Each half shaft of a car's front axle is driven by one side gear inside the differential; that makes 40,000 a year. The gear passes on 473 N m lasting and 1,104 N m at peaks, and is pushed outward with 6.9 and 16 kN.

The datum is the point where all the bevel gears' axes meet. Two planets mesh with it at 90 degrees. They have 10 teeth, 25 degree flanks and a pitch cone of 35.5 degrees, and their teeth lie 24.9 to 38.9 mm from the datum. Their shaft, 17 mm thick, crosses the datum. A thrust washer, 36.5 by 50 mm, offers its face at 29 mm, and 0.1 mm of play should remain there. Behind it a 36 mm bore supports the gear as far as 40 mm.

The half shaft enters from there. It has an ISO 4156 spline of 27 teeth, module 1, 30 degrees, and a spring clip that must close on entry, open behind the gear and let go again under a firm pull. The case's mouth is 68 mm. Our forge can't bring teeth to finished size.

The planets' pitch cone leaves 54.5 degrees for this gear, and 10 x tan 54.5° gives 14 teeth. At 66.7 mm across it passes the case's mouth.

The gear is forged in 16MnCr5 with its teeth, which open toward the die. The flanks are then finish-milled, the spline broached, and the gear carburised and ground on hub and thrust face. Fully round roots suit the forging die and ease bending stress.

A flat back at 28.9 mm leaves the 0.1 mm of play to the thrust washer. The 35.92 mm hub has 0.08 mm of clearance in its bore and ends at 39 mm, 1 mm short of the bore's end. An undercut between hub and back frees the grinding wheel.

The spline runs right through, as the broach needs. At the hub a 30 degree ramp squeezes the clip; at the inner end a steeper one of 45 degrees holds it, yet lets it close when the shaft is pulled. The inner face, at 16 mm, clears the planets' shaft by more than 7 mm.

CAD program (CadQuery, mm):

```python
"""Side gear."""

from math import acos, asin, atan2, cos, degrees, pi, radians, sin, sqrt, tan
import cadquery as cq

AXLE_SPLINE, CLIP_R = (27, 30), 15  # to ISO 4156, for half shafts with a spring clip
SIDE_TEETH, PLANET_TEETH, BEVEL_PRESSURE, BEVEL_PLAY, FACE_W = 14, 10, 25, 0.3, 14
SPHERE_R = 40
THRUST_Z = 30
WASHER_T = 1
GEAR_PLAY = 0.1
HUB_D = 36
HUB_END = 39
BACK_R, BACK_Z, HUB_R = SPHERE_R - WASHER_T - GEAR_PLAY, THRUST_Z - WASHER_T - GEAR_PLAY, HUB_D / 2 - 0.04
SIDE_TOE, SIDE_TIP, SIDE_LOW, SIDE_BORE = 16, 59, 49, 26.1  # ISO 4156 asks for a bore of 26.08 at least


def polar(r, angle):
    return r * cos(radians(angle)), r * sin(radians(angle))


def turned(points):
    """Revolves (radius, height) points about the z axis."""
    return cq.Workplane("XZ").polyline(points).close().revolve(360, (0, 0, 0), (0, 1, 0))


def spline(teeth, pressure, inner, outer, play):
    """The outline of an involute spline; play widens its teeth."""
    def half(r):
        angle = acos(min(1, teeth / 2 * cos(radians(pressure)) / r))
        return degrees((pi / 2 + play) / teeth + tan(radians(pressure)) - tan(angle) + angle) - pressure
    radii = [inner, teeth / 2, outer]
    return [polar(r, 360 * k / teeth + way * half(r)) for k in range(teeth) for way in (-1, 1) for r in radii[::-way]]


SIDE_SPLINE = spline(*AXLE_SPLINE, SIDE_BORE / 2 - 0.1, 14.4, 0.03)


def bevel_gap(teeth, mates, low, stock):
    """A gap of a straight bevel gear with spherical involute flanks and a fully round root, its apex at the origin."""
    pitch = atan2(teeth, mates)
    base = asin(sin(pitch) * cos(radians(BEVEL_PRESSURE)))
    involute = lambda cone: acos(cos(cone) / cos(base)) / sin(base) - acos(tan(base) / tan(cone))
    half = lambda cone: pi / 2 / teeth + (BEVEL_PLAY / 4 - stock) / BACK_R / sin(pitch) + involute(cone) - involute(pitch)
    low = radians(low) - 2 * stock / BACK_R  # stock lies on the flanks; the root is forged to its full depth
    cones = [low + (pitch + radians(9) - low) * (k / 5) ** 1.5 for k in range(6)]
    sections = []
    for z in (9, 37):
        flank = [polar(z * tan(cone), degrees(half(cone))) for cone in cones]
        mirrored = [(x, -y) for x, y in flank]
        section = (
            cq.Workplane("XY", origin=(0, 0, z))
            .spline(flank[::-1])
            .tangentArcPoint(mirrored[0], relative=False)
            .spline(mirrored)
            .close()
        )
        sections.append(section.val())
    return cq.Solid.makeLoft(sections, True)


def on_back(z, r=BACK_R):
    """The point of the gears' spherical back at a height."""
    return sqrt(r ** 2 - z ** 2), z


def side_gaps(stock=0):
    gap = bevel_gap(SIDE_TEETH, PLANET_TEETH, SIDE_LOW, stock)
    return cq.Workplane("XY").polarArray(0, 0, 360, SIDE_TEETH).eachpoint(lambda loc: gap.moved(loc), True)


# Bore, toe face, tip cone at the angle SIDE_TIP, spherical back, flat thrust face and hub,
# with an undercut for grinding, like DIN 509 E, where the hub rises from its shoulder.
heel = polar(BACK_R, 90 - SIDE_TIP)
blank = (
    cq.Workplane("XZ")
    .moveTo(*heel)
    .threePointArc(polar(BACK_R, 40), on_back(BACK_Z))
    .lineTo(HUB_R, BACK_Z)
    .threePointArc(
        (HUB_R - 0.6 * sin(radians(45)), BACK_Z + 0.6 - 0.6 * sin(radians(45))),
        (HUB_R - 0.6, BACK_Z + 0.6),
    )
    .lineTo(HUB_R - 0.6, BACK_Z + 1.2)
    .lineTo(HUB_R, BACK_Z + 2.6)
    .lineTo(HUB_R, HUB_END - 1)
    .lineTo(HUB_R - 1, HUB_END)
    .lineTo(SIDE_BORE / 2, HUB_END)
    .lineTo(SIDE_BORE / 2, SIDE_TOE)
    .lineTo(SIDE_TOE * tan(radians(SIDE_TIP - 10)), SIDE_TOE)
    .lineTo(*polar(BACK_R - FACE_W, 90 - SIDE_TIP))
    .close()
    .revolve(360, (0, 0, 0), (0, 1, 0))
)

gear = blank.cut(side_gaps())
gear = gear.cut(cq.Workplane("XY").polyline(SIDE_SPLINE).close().extrude(50))
# A ramp of 30 degrees closes the half shaft's clip, which then opens behind one of 45.
gear = gear.cut(turned([(0, HUB_END), (CLIP_R, HUB_END), (0, HUB_END - CLIP_R / tan(radians(30)))]))
gear = gear.cut(turned([(0, SIDE_TOE), (CLIP_R, SIDE_TOE), (0, SIDE_TOE + CLIP_R)]))

result = gear
```
